The silicone sole of an exoskeleton's overshoe has a stiff plate that ends at the ball of the foot. From there to the toes, the sole's outer edge needs a backing that bends with the foot.

X runs forward from the ankle axis, Y inboard from the foot bracket's outer face; heights are above the sole's underside. The plate ends at X = 143 and lies from 6 to 9 mm high. The sole's outer edge runs from about Y = 13.5 at X = 145 to 30 at X = 195. From X = 105 on, the underside curves up at 225 mm radius. Tread hollows reach 4.8 mm high, and the footbed's top is at 10.

Silicone is moulded round the backing and must not slip off it, though it won't stick. Toes bend it by a further 30 degrees over about 50 mm in each step. 200 a year, used in the wet.

Flexing decides the material. Thirty degrees over 50 mm add 0.52 / 50 of curvature, which strains the faces of a 3 mm strip by 1.5 × 0.0105 = 1.6%. Nylon PA12 bends that far at about 1,650 × 0.016 = 26 MPa, but its life under repeated bending has to be tested. Sintering it gives the curved, tapering shape with no mould, and it is then painted.

The rail starts at X = 145, 2 mm beyond the plate, so the two don't rub as the toes bend. It runs 50 mm forward in the plate's own layer, 6 to 9 mm high. That leaves 1.2 mm of silicone over the tread hollows and 1 mm under the foot. Its faces follow the sole's upward curve.

Outside, it is cut to the sole's edge line. Inside, it tapers from about 14 mm wide at the ball to some 9 mm near the toes, so it bends more easily towards the tip. Silicone flows through two 4 mm holes and locks the rail in place. The holes also weaken it: at their edges the strain about doubles, to some 3%, or 2 × 26 = 52 MPa if the nylon stayed elastic. Sintered PA12 bears only about 48 MPa, so it yields there at every step. One bend won't break it, as it stretches by over 10% first, but repeated bending is likely to crack it from the holes. So the rail as drawn is too thick: it has to be thinned to 1.5 mm, in the middle of its layer. That halves the strain, to 0.75 × 0.0105 = 0.8% in the plain strip and some 1.6%, or 26 MPa, at the holes. The bending test has to be done on this thinner rail, with its holes.

The part in build123d (millimetres):

```python
"""Toe rail. Z = 0 is at the ankle axis, 46 above the sole's underside."""

import math
from build123d import *

SOLE_Z = -46
ROCKER_X = 105
ROCKER_R = 225
OUTSOLE_T = 6
SOLE_PLATE_T = 3
SOLE_TOP = OUTSOLE_T + SOLE_PLATE_T
SOLE_EDGE = [(-48, 118, 28), (-48, 10, 12), (-26, 10, 6), (-21, -8.5, 9), (3, -8.5, 9), (11, 12.5, 10), (150, 12.5, 120), (212, 36, 50), (234, 80, 28), (208, 127, 45),
             (150, 133, 200), (60, 128, 200)]
TOE_RAIL, RAIL_KEYS, RAIL_KEY_D = [(145, 5, 1), (195, 5, 1), (195, 39, 3), (176, 32, 40), (145, 28, 3)], [(153, 21), (170, 25)], 4  # the plate ends at the ball of the foot; a separate nylon rail goes on, and bends with the toes


def polar(r, angle, x=0, y=0):
    return x + r * math.cos(math.radians(angle)), y + r * math.sin(math.radians(angle))


def turned(point, angle, about=(0, 0)):
    dx, dy = point[0] - about[0], point[1] - about[1]
    return polar(math.hypot(dx, dy), math.degrees(math.atan2(dy, dx)) + angle, *about)


def tangent(a, b):
    """The straight from one corner or drum to the next: start, end and heading."""
    ra, rb = (n[2] * n[3] if len(n) > 3 else 0 for n in (a, b))
    heading = math.degrees(math.atan2(b[1] - a[1], b[0] - a[0]) - math.asin((rb - ra) / math.dist(a[:2], b[:2])))
    return polar(ra, heading - 90, *a[:2]), polar(rb, heading - 90, *b[:2]), heading


def course(nodes, closed=True):
    """The straights and arcs of an outline, each as (start, end, centre or None, degrees turned)."""
    runs = [list(tangent(a, b)) for a, b in zip(nodes, nodes[1:] + nodes[:closed])]
    arcs = []
    for before, node, after in zip(runs, nodes[1:] + nodes[:1], runs[1:] + runs[:closed]):
        turn = (after[2] - before[2] + 180) % 360 - 180
        if len(node) > 3:
            arcs.append((node[:2], turn * node[3] % 360 * node[3]))
        else:
            reach = node[2] * math.tan(math.radians(abs(turn) / 2))
            before[1], after[0] = polar(-reach, before[2], *node[:2]), polar(reach, after[2], *node[:2])
            arcs.append((polar(math.copysign(node[2], turn), before[2] + 90, *before[1]), turn))
    steps = []
    for k, run in enumerate(runs):
        steps.append((run[0], run[1], None, 0))
        if k < len(arcs) and math.dist(run[1], arcs[k][0]) > 0:
            steps.append((run[1], runs[(k + 1) % len(runs)][0], *arcs[k]))
    return steps


def beside(steps, left):
    """The same course, that far to its left."""
    def moved(point, start, end, centre, turn):
        if not centre:
            return polar(left, math.degrees(math.atan2(end[1] - start[1], end[0] - start[0])) + 90, *point)
        share = 1 - left * math.copysign(1, turn) / math.dist(point, centre)
        return tuple(c + (p - c) * share for p, c in zip(point, centre))
    return [(moved(s[0], *s), moved(s[1], *s), *s[2:]) for s in steps]


def drawn(steps):
    return [Edge.make_three_point_arc(a, turned(a, turn / 2, centre), b) if centre else Edge.make_line(a, b) for a, b, centre, turn in steps]


def outline(nodes, inset=0):
    return Face(Wire(drawn(beside(course(nodes), inset))))


def strip(steps, thickness):
    """The section of a strip of that thickness along an open course."""
    left, right = beside(steps, thickness / 2), beside(steps, -thickness / 2)
    return Face(Wire([*drawn(left), Edge.make_line(left[-1][1], right[-1][1]), *drawn(right), Edge.make_line(right[0][0], left[0][0])]))


def pad(shape, z0, z1, mode=Mode.ADD, at=Location()):
    face = shape if isinstance(shape, (Face, Sketch)) else Face(Wire(drawn(shape))) if isinstance(shape[0][0], tuple) else outline(shape)
    extrude(at * Pos(0, 0, z0) * face, amount=z1 - z0, dir=Plane(at).z_dir, mode=mode)


def posts(points, d, z0, z1, mode=Mode.ADD, at=Location()):
    with Locations(*[at * Pos(x, y, (z0 + z1) / 2) for x, y in points]):
        Cylinder(d / 2, abs(z1 - z0), mode=mode)


def holes(points, d, z0, z1, at=Location()):
    posts(points, d, z0, z1, Mode.SUBTRACT, at)


SIDE_VIEW = Location(Plane.XZ)


def rocker(low, high):
    """The layer of the sole between two heights above its underside."""
    line = [(-70, SOLE_Z, 0), (ROCKER_X, SOLE_Z + ROCKER_R, ROCKER_R, 1), (*turned((ROCKER_X + 5, SOLE_Z), 40, (ROCKER_X, SOLE_Z + ROCKER_R)), 0)]
    return Solid.extrude(SIDE_VIEW * Pos(0, 0, 20) * strip(beside(course(line, False), (low + high) / 2), high - low), (0, 170, 0))


with BuildPart() as rail:
    pad((outline(TOE_RAIL) & outline(SOLE_EDGE)).face(), SOLE_Z, 20)
    add(rocker(OUTSOLE_T, SOLE_TOP), mode=Mode.INTERSECT)
    holes(RAIL_KEYS, RAIL_KEY_D, SOLE_Z, 20)

result = rail.part
```
